On top of an upright linear module stands a small brake motor. Design what it stands on, and let it close the module's end as well.

Heights are from the ball screw's axis. The module's end shows a channel 66 mm wide from -38 to +6 and a cover 54 mm wide above that, up to +23. Flush with the channel's end is a bearing housing. It has M4 threads at x = ±20, height -23, and x = ±21, height +10, and 4 mm pins standing out 5 mm at x = ±21, height -12.

The motor has a 40 mm square flange, a pilot 30 × 2.5 and a shaft 8 × 25. Two M4 holes lie on a 46 mm circle at 135° and 315°, and the screws pass 12 mm of motor. It weighs 0.6 kg and gives 0.95 N·m at peak. Its shaft must end 15 mm inside the housing. A 20 mm coupling is already clamped to it when it goes in.

In a crash the module is stopped sideways at up to 150 m/s². Yearly need: 200.

A 25 mm shaft that ends 15 mm inside the housing puts the motor face 10 mm above it, so this is a 10 mm plate. The side load is small, 0.6 × 150 = 90 N. I mill it from 6061-T6 and anodise it black.

The outline follows channel and cover, 66 mm wide and 61 mm high, and so closes the end. The motor's pilot enters a 30 mm recess, 3 mm deep. Behind it a 24 mm bore lets the coupling through with 2 mm all round.

The motor partly covers two of the four M4 mounting screws and comes within about 0.1 mm of the other two, so all their heads are sunk 5 mm, which leaves 5 mm to clamp. The motor's own two threads run right through the plate, and 20 mm screws get up to 8 mm of them.

The pin holes also go right through. They can be reamed from the motor side in the same set-up as the pilot, which keeps motor and screw in line.

The part in CadQuery (millimetres):

```python
"""Z motor mount.

Drawn lying down: x runs across, y from the housing (0) up to the motor (10), and z from the channel's foot.
The ball screw's axis is at z = 38, so a height in the brief is z - 38.
"""

import math
import cadquery as cq

LEAD_IN = 0.5
CAP_RADIUS = 2

half, wall_top, foot_chamfer = 33, 44, 1.5
cover_half, cover_edge, crown, cover_line = 27, 59.5, 61, 12
mount = 10
mount_screws, mount_dowel, mount_grip = [(20, 15), (21, 48)], (21, 26), 5
axis = 38
mount_bore = 24
pilot, motor_circle, motor_screw = (30, 2.5), 46, 4  # 40 mm servo face
clearance, counterbore = 4.5, 8  # M4
dowel, dowel_free = 4, 4.03


def both(points):
    """The points and their mirror images across x = 0."""
    return [(side * x, z) for side in (-1, 1) for x, z in points]


def symmetric(half):
    """The corners of an outline from those of its right half, which rise."""
    return [*half, *[(-x, z) for x, z in reversed(half)]]


def corners(body, *points):
    """The body's edges along y at these points and at their mirror images."""
    return body.edges("|Y").filter(
        lambda e: any(math.dist((abs(e.Center().x), e.Center().z), p) < 0.01 for p in points)
    )


outline = symmetric([
    (half - foot_chamfer, 0),
    (half, foot_chamfer),
    (half, wall_top),
    (cover_half, wall_top),
    (cover_half, cover_edge),
    (cover_line + 3, cover_edge),
    (cover_line, crown),
])
body = cq.Workplane("XZ").polyline(outline).close().extrude(-mount)
body = corners(body, (cover_half, cover_edge)).fillet(6)
body = corners(
    body, (cover_line + 3, cover_edge), (half, wall_top), (cover_half, wall_top)
).fillet(CAP_RADIUS)

# stepped bore on the screw's axis; each step has a lead-in
step = mount - pilot[1] - 0.5
bore = (
    cq.Workplane("XY", origin=(0, 0, axis))
    .polyline([
        (0, 0),
        (mount_bore / 2, 0),
        (mount_bore / 2, step - LEAD_IN),
        (mount_bore / 2 + LEAD_IN, step),
        (pilot[0] / 2, step),
        (pilot[0] / 2, mount - LEAD_IN),
        (pilot[0] / 2 + LEAD_IN, mount),
        (0, mount),
    ])
    .close()
    .revolve(360, (0, 0), (0, 1))
)
body = body.cut(bore)

housing_face = cq.Workplane("XZ")
motor_face = cq.Workplane("XZ", origin=(0, mount, 0))

# mount screws, counterbored to leave the grip under the head
body = (
    body.copyWorkplane(motor_face)
    .pushPoints(both(mount_screws))
    .circle(clearance / 2)
    .cutThruAll()
)
body = (
    body.copyWorkplane(motor_face)
    .pushPoints(both(mount_screws))
    .circle(counterbore / 2)
    .cutBlind(mount - mount_grip)
)

# mount dowels, with a lead-in where the pin enters
body = (
    body.copyWorkplane(housing_face)
    .pushPoints(both([mount_dowel]))
    .cskHole(dowel_free, dowel + 2 * LEAD_IN, 90)
)

# motor screws
result = (
    body.copyWorkplane(motor_face)
    .center(0, axis)
    .polarArray(motor_circle / 2, 135, 360, 2)
    .circle(motor_screw / 2)
    .cutThruAll()
)
```
